An outdoor battery cabinet needs a top rail along each side of its welded steel frame, 1,000 a year. Each runs between two 40 mm square corner posts whose facing sides are 1,320 mm apart, level with the frame's top. Measured from the front post's face, a middle post meets it from below between 630 and 690 mm, and a 40 mm square cross beam meets its inner side at 486 mm. The middle post and a sheet panel behind it end 40 mm below the frame's top. The roof lies on a 36 mm wide gasket along the rail and is held by M6 screws on the rail's centre line at 320 and 870 mm; gas under the roof can lift it with 5.5 kN, shared by both rails. Three 5.3 mm cables run along the underside and are tied together at 250 mm.

The neighbours leave a 40 mm square section, so I take stock tube, 40 x 40 x 3 mm in S235, which welds to the posts without preparation. It is sawn square to 1,320 mm and drilled.

Half the gas load is 2.8 kN. Placed wholly in the middle of one 630 mm span it gives 2,750 x 630 / 4 = 433 N m, and about 100 MPa even where a roof screw's hole weakens the top wall. That leaves ample room under 235 MPa.

The two M6 threads are cut straight into the 3 mm wall, three pitches deep. Two 5.5 mm holes, 10 mm apart across the underside, let a cable tie pass round the wall between them. Every hole lies on the centre line or in a pair about it, so one drilling serves the left and the right side.

The model, in CadQuery:

```python
"""Long rail, along y with its top toward +z. The origin is its middle.

ROOF_SCREW_Y and LONG_RAIL_TIE count from the frame's front, 40 mm ahead of the post's face that the rail's front end meets.
"""

import cadquery as cq

FRAME_D = 1400
TUBE = 40
TUBE_WALL = 3
ROOF_SCREW_Y = (360, 910)  # the roof's two screws in this rail
TIE_HOLE = 5.5
TIE_HOLES_APART = 10
LONG_RAIL_TIE = 290


def box_tube(w, h, wall, length):
    outer = cq.Workplane("XY").box(w, length, h).edges("|Y").fillet(1.5 * wall)
    inner = cq.Workplane("XY").box(w - 2 * wall, length, h - 2 * wall).edges("|Y").fillet(0.5 * wall)
    return outer.cut(inner)


def make_right_sill():
    return box_tube(TUBE, TUBE, TUBE_WALL, FRAME_D - 2 * TUBE)


roof_screws = (
    cq.Workplane("XY", origin=(0, -FRAME_D / 2, TUBE / 2))
    .pushPoints([(0, y) for y in ROOF_SCREW_Y])
    .circle(6 / 2)
    .extrude(-TUBE_WALL)
)

tie_holes = (
    cq.Workplane("XY", origin=(0, LONG_RAIL_TIE - FRAME_D / 2, -TUBE / 2))
    .pushPoints([(-TIE_HOLES_APART / 2, 0), (TIE_HOLES_APART / 2, 0)])
    .circle(TIE_HOLE / 2)
    .extrude(TUBE_WALL)
)

rail = make_right_sill().cut(roof_screws).cut(tie_holes)

result = rail
```
